You have the rear half of a handheld hardness tester's case. Datum: contact face on the impact axis, x rearward, y across, parting at z = 0, back at z = -12.

The front half spans x 27.5–152, y -11 to 43. It has bosses for 2.2 x 9.5 screws at (41, 12), (48.5, 35), (143, 7.3), (144.5, 36), and 8 mm wide hooks, outer face at y = -9.3, at x = 43, 84, 124, catching 5.5 deep. A metal nose seats on 16 mm diameters at x = 28.5 and 54.5; its 5.2 mm side hole at x = 33.6 passes on half of 2 N·m, and a like hole opposite passes the rest to the front half's dowel. A 12.7 mm tube slides between x = 34 and 139, under a slot that lets chips in. The cell, 37 x 25 x 6, centres on (72, 22.5), the sounder on (94.5, 33.5). The end wall shares 8.8 mm buttons at y = 0 (spring seat x = 141.5, stop 147.4) and 30 (stop 148.4) and a USB Mini-B at y = 16. 3,000 a year.

At 3,000 a year, with this many seats in one piece, I mould it in ABS. Walls are 2 mm and ribs 1.2 mm, to limit sink marks, and walls, ribs and bosses are drafted along z.

The hooks need ledges. I form them with windows through the back, so the tool needs no slide. Screw heads sit in 4.8 mm wells that end 2 mm below the parting, which leaves 7.5 mm of each screw for the front half. A tongue 0.95 thick and 1.5 high lines up the edges.

Two half-round seats hold the nose, and a hollow 5 mm dowel enters its side hole. The dowel's tip stops 6.7 mm from the axis, 0.35 clear of the sliding tube. Two cradles steady the tube with 0.2 mm of clearance. A wall at y = 8.8 keeps chips off the cell, which has low ribs on two sides. Three holes let the sounder be heard. The button and socket openings are split on the parting.

The part in CadQuery (millimetres):

```python
"""Rear shell."""

from math import radians, tan
import cadquery as cq

HALF = 12  # thickness of one shell, and height of the impact axis
NECK_X, END_X, NEAR_Y, FAR_Y = 27.5, 152, -11, 43
SHOULDER_X, SHOULDER_ANGLE = 32.3, 17.5
NECK_R, SHOULDER_R, CORNER_R = 5, 10, 5
BEVEL, BEVEL_R, SIDE_DRAFT = 3, 1.5, 1.5
WALL, DRAFT, RIB = 2, 0.6, 1.2
FLOOR = HALF - WALL
LIP_X, LIP_H, LIP_T, LIP_PLAY = 31, 1.5, 0.95, 0.1
SNAPS_X = (43, 84, 124)
SNAP_L = 8
SNAP_T = 0.8
SNAP_Y = -9.3
SNAP_Z = 5.5
SNAP_BARB = 0.5
POWER_Y, USB_Y, BUTTON_D, BUTTON_PLAY, GUARD_D, GUARD_H = 30, 16, 8.8, 0.4, 12, 0.4
USB_W, USB_H, USB_PLAY = 7.7, 3.9, 0.5  # USB Mini-B receptacle
TAIL_SEAT_X, CRADLES_X, SEAT_RIB_X, STOP_RIB_Y, DUST_WALL_Y = 54.5, (64, 104), 141.5, 2.2, 8.8
CASE_SCREWS = [(41, 12), (48.5, 35), (143, 7.3), (144.5, 36)]
WELL_D = 4.8
CLEAR_D = 2.5
BOARD_Z = 3.3
CELL_L = 37
CELL_W = 25
CELL_X = 72
CELL_Y = 22.5
SOUNDER_X, SOUNDER_Y, SOUND_HOLE_D = 94.5, 33.5, 1.5
SOUND_HOLES = [(SOUNDER_X, SOUNDER_Y + i * 2 * SOUND_HOLE_D) for i in (-1, 0, 1)]
NOSE_X = 6
NOSE_GROOVE_D = 16
NOSE_GROOVE_W = 2.2
NOSE_FLANGE_L = 7.8
NOSE_GROOVE_Z = NECK_X - NOSE_X
NOSE_FLANGE_Z = NOSE_GROOVE_Z + NOSE_GROOVE_W
DOWEL_D = 5
DOWEL_TIP = 6.7
DOWEL_Z = NOSE_FLANGE_Z + NOSE_FLANGE_L / 2
SLEEVE_X = 61.5
SLEEVE_D = 12.7
SLEEVE_L = 77.5
EDGE = 0.3
RELEASE_TRAVEL = 1.6
POWER_TRAVEL = 0.6
BUTTON_FLANGE_L = 0.9
STEM_D = 5
BUTTON_FLANGE_X = END_X - WALL - 0.1 - BUTTON_FLANGE_L
RELEASE_STOP_X = BUTTON_FLANGE_X - RELEASE_TRAVEL
POWER_STOP_X = BUTTON_FLANGE_X - POWER_TRAVEL
PIN_D = 2
BUTTON_SPRING = (0.6, 6.6, 5, 8.8, BUTTON_FLANGE_X - SEAT_RIB_X)  # 1.6 to 3.5 N


def rod_x(d, x0, x1, y=0, z=0):
    return cq.Workplane("YZ", origin=(x0, y, z)).circle(d / 2).extrude(x1 - x0)


def pad(x, y, length, width, tip, root):
    """A drafted block that has its size at the height tip and widens toward the height root."""
    grow = abs(root - tip) * tan(radians(DRAFT))
    return (
        cq.Workplane(cq.Plane((x, y, root), (1, 0, 0), (0, 0, tip - root)))
        .rect(length + 2 * grow, width + 2 * grow)
        .extrude(abs(root - tip), taper=DRAFT)
    )


def posts(places, d, tip, root):
    """Drafted round bosses or cored holes, of diameter d at the height tip."""
    wide = d + 2 * abs(root - tip) * tan(radians(DRAFT))
    post = cq.Solid.makeCone(wide / 2, d / 2, abs(root - tip), dir=cq.Vector(0, 0, tip - root))
    return cq.Workplane(origin=(0, 0, root)).pushPoints(places).eachpoint(lambda loc: post.moved(loc))


def outline(inset):
    """Plan of the case, drawn on past the neck."""
    slope = tan(radians(SHOULDER_ANGLE))
    start = NECK_X - 15
    shoulder = (SHOULDER_X + (FAR_Y + NEAR_Y) * slope, FAR_Y)
    neck = (SHOULDER_X, -NEAR_Y)
    corners = [(start, NEAR_Y), (END_X, NEAR_Y), (END_X, FAR_Y), shoulder, neck, (start, -NEAR_Y)]
    plan = (
        cq.Sketch()
        .polygon(corners + corners[:1])
        .vertices("<X or >X")
        .fillet(CORNER_R)
        .reset()
        .vertices(cq.selectors.NearestToPointSelector((*shoulder, 0)))
        .fillet(SHOULDER_R)
        .reset()
        .vertices(cq.selectors.NearestToPointSelector((*neck, 0)))
        .fillet(NECK_R)
        .reset()
    )
    wire = cq.Workplane().newObject([plan.wires().val()]).toPending()
    return wire.offset2D(-inset) if inset else wire


def half_case(inset):
    """The solid rear of the case; with an inset, the room inside."""
    half = (
        outline(inset)
        .extrude(HALF - inset, taper=SIDE_DRAFT)
        .faces(">Z")
        .edges()
        .chamfer(BEVEL - 0.6 * inset)
    )
    half = half.edges().filter(
        lambda e: e.Center().z > HALF / 2 + 1 and abs(e.startPoint().z - e.endPoint().z) < 0.01
    ).fillet(BEVEL_R - inset / 4)
    neck_end = cq.Plane((NECK_X + inset, 0, 0), (0, 1, 0), (1, 0, -tan(radians(1))))
    return half.intersect(cq.Workplane(neck_end).rect(200, 200).extrude(200)).mirror("XY")


def lip():
    """The tongue of the rear shell."""
    return (
        outline(WALL - LIP_T)
        .extrude(LIP_H, taper=SIDE_DRAFT)
        .cut(outline(WALL).extrude(HALF))
        .intersect(cq.Workplane("YZ", origin=(LIP_X, 0, 0)).rect(200, 200).extrude(200))
        .cut(cq.Workplane(origin=(END_X, POWER_Y / 2, 0)).box(2 * CORNER_R, POWER_Y + GUARD_D, HALF))
        .cut(
            cq.Workplane()
            .pushPoints([(x, NEAR_Y) for x in SNAPS_X])
            .box(SNAP_L + 2, 4 * WALL, HALF)
        )
    )


def snap_ways():
    """The grooves in the rear shell's wall that lead the hooks to their ledges."""
    ways = cq.Workplane()
    for x in SNAPS_X:
        ways = ways.add(pad(x, SNAP_Y - LIP_PLAY + 0.5, SNAP_L + 0.8, 1, LIP_PLAY - SNAP_Z, 0))
    return ways


def end_holes():
    """Holes for nose, buttons and socket, split between the shells."""
    holes = rod_x(NOSE_GROOVE_D, NECK_X - 1, NECK_X + WALL + 1)
    for y in (0, POWER_Y):
        holes = holes.union(rod_x(BUTTON_D + BUTTON_PLAY, END_X - WALL - 0.5, END_X + 2, y))
    port = cq.Sketch().trapezoid(USB_W + USB_PLAY + 0.1, USB_H + USB_PLAY, 89).vertices().fillet(0.7)
    return holes.union(
        cq.Workplane("YZ", origin=(END_X - WALL - 0.5, USB_Y, BOARD_Z - USB_H / 2))
        .placeSketch(port)
        .extrude(2 * WALL)
    )


def shell(inner):
    """The shell with its inner features, guard rings and end holes."""
    outside = half_case(0)
    guards = (
        rod_x(GUARD_D, END_X - 1, END_X + 2)
        .union(rod_x(GUARD_D, END_X - 1, END_X + 2, POWER_Y))
        .intersect(outside.translate((GUARD_H, 0, 0)))
    )

    # take the thumb's force from the release button's flange
    stop_x = (SEAT_RIB_X - RIB / 2 + RELEASE_STOP_X) / 2
    stop_l = RELEASE_STOP_X - SEAT_RIB_X + RIB / 2 - 0.1
    stops = (
        pad(stop_x, -STOP_RIB_Y, stop_l, RIB, 0, -FLOOR - 0.5)
        .union(pad(stop_x, STOP_RIB_Y, stop_l, RIB, 0, -FLOOR - 0.5))
        .cut(rod_x(BUTTON_SPRING[1] + 0.7, SEAT_RIB_X - RIB, END_X))
    )

    ribs = (
        inner.union(stops)
        # seat of the button spring
        .union(pad(SEAT_RIB_X - RIB / 2, (NEAR_Y + 6) / 2, RIB, 6 - NEAR_Y, 0, -FLOOR - 0.5))
        .cut(rod_x(PIN_D + 0.6, SEAT_RIB_X - 2 * RIB, SEAT_RIB_X + RIB))
        # second seat of the nose
        .union(pad(TAIL_SEAT_X, (NEAR_Y + DUST_WALL_Y) / 2, RIB, DUST_WALL_Y - NEAR_Y, 0, -FLOOR - 0.5))
        # keeps chips off board and cell
        .union(pad((TAIL_SEAT_X + SEAT_RIB_X) / 2, DUST_WALL_Y, SEAT_RIB_X - TAIL_SEAT_X + RIB, RIB, 0, -FLOOR - 0.5))
        .cut(rod_x(NOSE_GROOVE_D, TAIL_SEAT_X - RIB, TAIL_SEAT_X + RIB))
        .intersect(half_case(WALL / 2))
    )

    dowel = [(NOSE_X + DOWEL_Z, 0)]
    return (
        outside.cut(half_case(WALL))
        .union(guards)
        .union(ribs)
        .cut(end_holes())
        .union(posts(dowel, DOWEL_D, -DOWEL_TIP, -FLOOR).faces(">Z").edges().chamfer(EDGE))
        .cut(posts(dowel, DOWEL_D - 2 * RIB - 0.2, -FLOOR, 0))
    )


def rear_openings():
    """Screw wells, sound holes, and the windows that form the hooks' ledges"""
    cuts = (
        cq.Workplane()
        .add(posts(CASE_SCREWS, WELL_D, -WALL, -HALF))
        .add(posts(CASE_SCREWS, CLEAR_D, 0, -WALL))
        .add(posts(SOUND_HOLES, SOUND_HOLE_D, -FLOOR, -HALF))
    )
    for x in SNAPS_X:
        cuts = cuts.add(
            pad(x, SNAP_Y + (SNAP_T - SNAP_BARB) / 2, SNAP_L + 0.8, SNAP_T + SNAP_BARB + 0.3, LIP_PLAY - SNAP_Z, -HALF)
        )
    return cuts


cradles = [pad(x, (NEAR_Y + DUST_WALL_Y) / 2, RIB, DUST_WALL_Y - NEAR_Y, -1, -HALF) for x in CRADLES_X]
inner = (
    cradles[0]
    .union(cradles[1])
    .cut(rod_x(SLEEVE_D + 0.4, SLEEVE_X, SLEEVE_X + SLEEVE_L))
    .union(posts(CASE_SCREWS, WELL_D + 2 * RIB, 0, -HALF))
    # the cell's bay, open toward its leads
    .union(pad(CELL_X, CELL_Y + CELL_W / 2 + RIB, CELL_L - 10, RIB, 3 - FLOOR, -HALF))
    .union(pad(CELL_X - CELL_L / 2 - RIB, CELL_Y, RIB, CELL_W - 10, 3 - FLOOR, -HALF))
    # stops the power button below its stem, as the board does above
    .union(pad(POWER_STOP_X - 3, POWER_Y, 6, RIB, -STEM_D / 2 - 0.5, -HALF))
)

result = shell(inner).union(lip()).cut(snap_ways()).cut(rear_openings())
```
